- Holds a swinging magnet carrier beside a flywheel. Places are from the crank axis (forward, up), and sideways from the middle plane.
- Post: two M5 threaded inserts at (24, -68) and (-35, 41); their flanges stand 16 mm to the left.
- To be cleared: the post's Ø56 bearing housing, on the crank axis, and the 5 mm plate under the post, which runs forward and up at 14° from (-18, -131). Both reach about 40 mm to the left.
- Carrier pivot: Ø8 shoulder screw with M6 thread at (-36.5, -158.6), its shoulder starting 16 mm to the left.
- Carrier: on the middle plane, swings 4° away from the wheel. An M5 stop screw leaves it at (-157, -11), pointing forward and up at 42°, inside a Ø14 spring. The spring's far end is 34 mm from the carrier's centreline.
- An M6 cable adjuster lies parallel, 18 mm further up and back.
- Flywheel: Ø404, axle at (-246, -214). It shifts 4 mm either way along a 35° slope, and the brake must follow.
- Loads: drag 25 N, spring 32 N. 20,000 a year.

The loads are small; what matters is that pivot, stop and cable keep their places relative to each other. One pressing holds all three: 3 mm S235, blanked, with a single flange bent up as the spring seat, then zinc plated.

The flat part lies against the inserts' flanges and takes the pivot. The flange reaches across the middle plane, square to the stop screw and 34 mm from the carrier's centreline.

The two post holes are slots at 35°, with 4 mm of travel each way, so the whole brake slides parallel to the flywheel's axle.

As the carrier swings 4°, the stop screw drifts about 3 mm sideways where it passes the seat. It therefore gets a 10 x 6 mm slot, set 1.5 mm off centre towards the drift. The adjuster needs only a 6.2 mm hole. The edge beside the wheel is cut back in a curve outside the rim.

The part in CadQuery (millimetres):

```python
"""Brake bracket: x forward, y up, with the crank axis at (68, 501); z to the right from the plate's left face, which is 19 left of the middle plane."""

from math import cos, radians, sin
import cadquery as cq


def polar(r, angle):
    return cq.Vector(r * cos(radians(angle)), r * sin(radians(angle)))


def axes(origin, angle):
    """Places given along and across a slanted line."""
    return lambda along, across=0: origin + polar(along, angle) + polar(across, angle + 90)


CARRIER_BAR = (4, 24, 0, 0)
SHEET = 3
STUB = cq.Vector(-402, 39)
STAY_ANGLE = 35
CRANK = cq.Vector(68, 501)
POST_ANGLE = 116
stay = axes(STUB, STAY_ANGLE)
post = axes(CRANK, POST_ANGLE)
FLY_ALONG = 326
FLY_ABOVE = 75
FLY_R = 200
BAND_T = 2
BOND = 0.1
FLY = stay(FLY_ALONG, FLY_ABOVE)
TAKE_UP = 4
GAP = 1.5
MAGNET_T = 10
MAGNET_FROM = 20
MAGNET_ARC = 8
MAGNETS = 5
MAGNET_FACE = FLY_R + BOND + BAND_T + GAP
CARRIER_R = MAGNET_FACE + MAGNET_T + CARRIER_BAR[0] / 2
BRACKET_X = -16
BRAKE_SCREWS = [post(-72, 8), post(52, 14)]
MAGNET_TO = MAGNET_FROM + MAGNETS * MAGNET_ARC
BRAKE_PIVOT = axes(FLY, MAGNET_FROM)(CARRIER_R, -20)
TAIL, TAIL_ANGLE = axes(FLY, MAGNET_TO)(CARRIER_R, 10), 132
tail = axes(TAIL, TAIL_ANGLE)
STOP_AT = 15
CABLE_AT = 33
SEAT_OFF = 34


def outline(corners):
    """The face inside anticlockwise corners (point, radius)."""
    face = cq.Sketch().face(cq.Wire.makePolygon([point for point, _ in corners], close=True))
    for point, radius in corners:
        if radius:
            nearest = cq.selectors.NearestToPointSelector(point.toTuple())
            face = face.reset().vertices(nearest).fillet(radius)
    return face.reset()


def flange(width, t, radius, length):
    """A flange folded up from the tail's edge, with its bend."""
    mid = sin(radians(45))
    outer, top = t + radius, t + radius + length
    plane = cq.Plane(tail(width, fold), polar(1, TAIL_ANGLE - 90), polar(1, TAIL_ANGLE + 180))
    return (
        cq.Workplane(plane)
        .moveTo(0, 0)
        .threePointArc((outer * mid, outer - outer * mid), (outer, outer))
        .lineTo(outer, top)
        .lineTo(radius, top)
        .lineTo(radius, outer)
        .threePointArc((radius * mid, outer - radius * mid), (0, t))
        .close()
        .extrude(width)
        .faces(">Z")
        .edges()
        .filter(lambda e: e.Length() < t + 1)
        .fillet(4)
    )


fold, wide = SHEET - SEAT_OFF, 46
corners = [
    (BRAKE_PIVOT + cq.Vector(-7, -11), 8),
    (BRAKE_PIVOT + cq.Vector(13, -11), 8),
    (BRAKE_PIVOT + cq.Vector(9, 50), 10),
    (post(-88, -8), 6),
    (post(-56, -8), 6),
    (post(-24, 36), 15),
    (post(16, 37), 15),
    (post(43, -2), 6),
    (post(68, -2), 6),
    (post(68, 30), 10),
    (tail(-10, fold + 8), 3),
    (tail(0, fold + 8), 3),
    (tail(0, fold), 0),
    (tail(wide, fold), 0),
    (tail(wide, -4), 5),
    (FLY + polar(MAGNET_FACE + 7, 52), 60),
    (FLY + polar(MAGNET_FACE + 7, 39), 60),
    (FLY + polar(MAGNET_FACE + 3, 24), 60),
]
seat = cq.Plane(
    tail(0, -SEAT_OFF) + cq.Vector(0, 0, SHEET - BRACKET_X),
    polar(1, TAIL_ANGLE),
    polar(1, TAIL_ANGLE - 90),
)

plate = cq.Workplane("XY").placeSketch(outline(corners)).extrude(SHEET)
pivot_hole = cq.Workplane("XY").pushPoints([BRAKE_PIVOT.toTuple()]).circle(6.2 / 2).extrude(SHEET)
screw_slots = (
    cq.Workplane("XY")
    .pushPoints([p.toTuple() for p in BRAKE_SCREWS])
    .slot2D(5.5 + 2 * TAKE_UP, 5.5, STAY_ANGLE)
    .extrude(SHEET)
)
stop_slot = cq.Workplane(seat).pushPoints([(STOP_AT - 1.5, 0)]).slot2D(10, 6).extrude(SHEET)
cable_hole = cq.Workplane(seat).pushPoints([(CABLE_AT, 0)]).circle(3.1).extrude(SHEET)

result = (
    plate.cut(pivot_hole)
    .cut(screw_slots)
    .union(flange(wide, SHEET, SHEET, 23))
    .cut(stop_slot)
    .cut(cable_hole)
)
```
